The control panel of a laboratory instrument needs a frame that joins a touch display to the case's sloping front. Datum: middle of the case's front face, u across, v up the slope, depths behind the face.

- Case: the face is 299 x 146 mm, tilted 47°. At v 48 its opening is 240.5 mm wide, at v -48 it is 242.9 mm. Its clear height is 106.4 mm, from v -53.2 to 53.2. Catches at both heights, on both sides, end 10 mm deep. The lower ones are flush with the opening's edge, the upper ones reach 0.5 mm past it, to u ±119.7.
- Display: 165 x 100 mm, 270 g, with glass of 154 x 90 mm that comes forward through the frame. Its ears lie 9 mm deep, with 2.9 mm thread-forming screws at (±90, ±38).
- A foam gasket, 2 mm thick, seals round the glass and should be squeezed by a third, with the display's front 1.3 mm deep.
- A dark film, 1 mm thick, covers the front.
- A 5 mm light pipe passes at (-104, 31).
- Gloved hands wipe it with alcohol.
- Fitted from the front without tools.
- 3,000 a year.

What matters here is a flat, sealed seat for the display and a quick fit to the case. The bezel is moulded in PC-ABS V0, 282 x 137 mm and 3 mm thick.

The film lies in a pocket 1 mm deep, so a 4.5 mm border guards its edge. Behind the 155 x 91 mm screen opening, a 2 mm ledge carries the gasket. A rim 1.2 mm thick and 8.5 mm deep runs round the display and stiffens that ledge. Four bosses, 9 mm high, stop the display's ears at the depth that squeezes the foam by a third.

Four hooks, 10 mm wide and 1.5 mm thick at the root, snap behind the case's catches. Each lower hook bends about 0.75 mm on the way in, a strain of 1.5 x 1.5 x 0.75/10² = 1.7%, which PC-ABS takes for a rare fitting. The upper catches reach further in, so both upper hooks and their windows sit 0.6 mm nearer the middle than the opening's edge alone would put them. There they bend about 0.7 mm, a strain of 1.5 x 1.5 x 0.7/10² = 1.6%. Without that shift they would bend 1.3 mm, a strain of 1.5 x 1.5 x 1.3/10² = 2.9%, and PC-ABS takes only about 2.5% even once.

A window above each barb lets the mould form it without slides, and the film hides the windows. A boss with a 5.1 mm bore holds the light pipe.

The part in build123d (millimetres):

```python
"""Bezel."""

import math
from build123d import *

CUT = Mode.SUBTRACT
SIDES = (-1, 1)
DRAFT = 1
LEAST_DRAFT = 0.6
SLOPE = math.tan(math.radians(DRAFT))
SMALL_BOSS_D, SMALL_PILOT_D = 6.5, 2.3  # for 2.9 thread-forming screws
FACE_Y = -170
FACE_Z = 77
FACE_TILT = 47
FACE = Plane((0, FACE_Y, FACE_Z), (1, 0, 0), Vector(0, 0, 1).rotate(Axis.X, FACE_TILT))
BEZEL_W, BEZEL_H, BEZEL_R, BEZEL_T, TRIM = 282, 137, 23, 2, 4.5
FASCIA_T = 1
SCREEN_W, SCREEN_H = 154, 90
DISPLAY_W = 165
DISPLAY_H = 100
DISPLAY_BACK = -9
DISPLAY_SCREWS = [(s * 90, t * 38) for s in SIDES for t in SIDES]
LAMP_AT, LAMP_D = (-104, 31), 5
HOOK_U, HOOK_V, HOOK_W, HOOK_L = 120, 48, 10, 10
UPPER_HOOK_IN = 0.6  # the upper catches reach in past the opening's edge


def outline(points):
    """A face through (x, y) or (x, y, corner radius)."""
    with BuildSketch() as sketch:
        Polygon(*[p[:2] for p in points], align=None)
        for p in points:
            if len(p) > 2:
                fillet(sketch.vertices().sort_by_distance((*p[:2], 0))[0], p[2])
    return sketch.face()


def oblong(width, y0, y1, r, x=0):
    with BuildSketch() as sketch:
        with Locations((x, (y0 + y1) / 2)):
            RectangleRounded(width, abs(y1 - y0), r)
    return sketch.face()


def drafted(face, start, end, draft=DRAFT, plane=Plane.XY):
    """The face extruded from start to end along the plane's normal, narrowing on its way."""
    solid = Solid.extrude(face, (0, 0, abs(end - start)))
    if draft:
        solid = solid.draft(solid.faces().sort_by(Axis.Z)[1:-1], Plane.XY, draft)
    return plane.offset(start) * (solid if end > start else solid.mirror(Plane.XY))


def pad(width, y0, y1, z0, z1, r, x=0, draft=DRAFT):
    return drafted(oblong(width, y0, y1, r, x), z0, z1, draft)


def pegs(places, d, start, end, draft=0, plane=Plane.XY):
    """A round boss or hole at each place."""
    high = abs(end - start)
    peg = Solid.make_cone(d / 2, d / 2 - high * math.tan(math.radians(draft)), high) if draft else Solid.make_cylinder(d / 2, high)
    return [plane * Location((*p, start), (0 if end > start else 180, 0, 0)) * peg for p in places]


def box(xs, ys, zs):
    return Pos(min(xs), min(ys), min(zs)) * Solid.make_box(*(abs(b - a) for a, b in (xs, ys, zs)))


def span(size, middle=0):
    return middle - size / 2, middle + size / 2


def paired(solids):
    return [*solids, *(s.mirror(Plane.YZ) for s in solids)]


def on_face(v, w):
    """The (y, z) of a point v up the sloping face and w out of it."""
    return tuple(FACE.from_local_coords((0, v, w)))[1:]


def hook_edge(v):
    """The edge of the case's opening beside a hook, less 0.2 of play, and further in for the upper hooks."""
    return HOOK_U + (on_face(HOOK_V, 0)[1] - on_face(v, 0)[1]) * SLOPE - (UPPER_HOOK_IN if v > 0 else 0)


def hook_windows():
    return paired([box((hook_edge(v) - 0.3, hook_edge(v) + 2.5), span(HOOK_W, v), (-HOOK_L, BEZEL_T + FASCIA_T)) for v in (-HOOK_V, HOOK_V)])


top = BEZEL_T + FASCIA_T
with BuildPart() as bezel:
    add(pad(BEZEL_W, *span(BEZEL_H), 0, top, BEZEL_R))
    fillet(bezel.edges().group_by(Axis.Z)[-1], 2)
    add(pad(BEZEL_W - 2 * TRIM, *span(BEZEL_H - 2 * TRIM), BEZEL_T, top, BEZEL_R - TRIM, draft=0), mode=CUT)
    add(pad(DISPLAY_W + 3.6, *span(DISPLAY_H + 3.6), 0, DISPLAY_BACK + 0.5, 2.3, draft=LEAST_DRAFT))  # a rim stiffens the gasket's ledge
    add([pad(DISPLAY_W + 1.2, *span(DISPLAY_H + 1.2), DISPLAY_BACK, 0, 1, draft=LEAST_DRAFT), pad(SCREEN_W + 1, *span(SCREEN_H + 1), 0, top, 0.5, draft=0)], mode=CUT)
    add(pegs(DISPLAY_SCREWS, SMALL_BOSS_D, 0, DISPLAY_BACK, LEAST_DRAFT) + pegs([LAMP_AT], LAMP_D + 3.5, 0, DISPLAY_BACK, LEAST_DRAFT))
    add(pegs(DISPLAY_SCREWS, SMALL_PILOT_D, DISPLAY_BACK, 0.5, LEAST_DRAFT) + pegs([LAMP_AT], LAMP_D + 0.1, DISPLAY_BACK, top), mode=CUT)
    add(hook_windows(), mode=CUT)
    for v in (-HOOK_V, HOOK_V):  # snap hooks, each under a window
        edge = hook_edge(v)
        hook = outline([(edge - 1.8, 0), (edge - 1.4, -HOOK_L - 3), (edge - 0.3, -HOOK_L - 3), (edge + 1, -HOOK_L - 0.6), (edge + 1, -HOOK_L), (edge - 0.15, -HOOK_L), (edge - 0.3, 0)])
        add(paired([drafted(hook, *span(HOOK_W, -v), 0, Plane.XZ) & pad(9, *span(HOOK_W, v), 0, -HOOK_L - 3, 1, edge)]))

result = bezel.part
```
